Every truck must carry its ratings where an inspector can read them. The place is the left side of a plastic console at about eye height.

- Text: twelve lines of 4 mm letters at 8 mm pitch, marked afterwards.
- The flat area is 140 mm wide and 190 mm high, with an emergency stop below it and curved edges around it.
- The console's wall is 4 mm ABS with wiring behind, so it shouldn't be pierced.
- It must outlast the truck's paint and be wiped with cleaner; hands and sleeves brush past.
- One per truck, 200 a year.

Twelve lines at 8 mm need 96 mm of height. A plate 115 mm high and 100 mm wide holds them with a margin and stays well inside the flat area.

It has no holes. Screws would pierce the console near the wiring, so the plate is bonded over its whole back, 115 cm² for a piece of about 30 g.

Aluminium 5052-H32 doesn't rust when it is wiped and takes marking well. At 1 mm it lies flat and is thin enough not to catch a sleeve, and the corners are rounded at 4 mm for the same reason. Laser cutting needs no tool, which suits 200 a year.

The model, in build123d:

```python
"""Rating plate, drawn lying on its back: x runs up the console, so the lines of text run along y."""

from build123d import *

def both(value):
    return (-value, value)


def outline(*corners):
    """A face through corners (u, v), or (u, v, radius) where the corner is rounded."""
    with BuildSketch() as shape:
        Polygon(*[c[:2] for c in corners], align=None)
        for corner in corners:
            if len(corner) == 3 and corner[2]:
                fillet(shape.vertices().sort_by_distance((*corner[:2], 0))[0], corner[2])
    face = shape.face()
    return face if face.normal_at().Z > 0 else -face


def window(us, vs, radius=0):
    return outline((us[0], vs[0], radius), (us[1], vs[0], radius), (us[1], vs[1], radius), (us[0], vs[1], radius))


def plate(plane, thickness, shape, *cuts):
    """A flat piece: the shape less the cuts, extruded from the plane."""
    with BuildPart() as part:
        with BuildSketch(plane):
            add(shape)
            for cut in cuts:
                add(cut, mode=Mode.SUBTRACT)
        extrude(amount=thickness)
    return part.part


RATING_PLATE = (115, 100)

result = plate(Plane.XY, 1, window(both(RATING_PLATE[0] / 2), both(RATING_PLATE[1] / 2), 4))
```
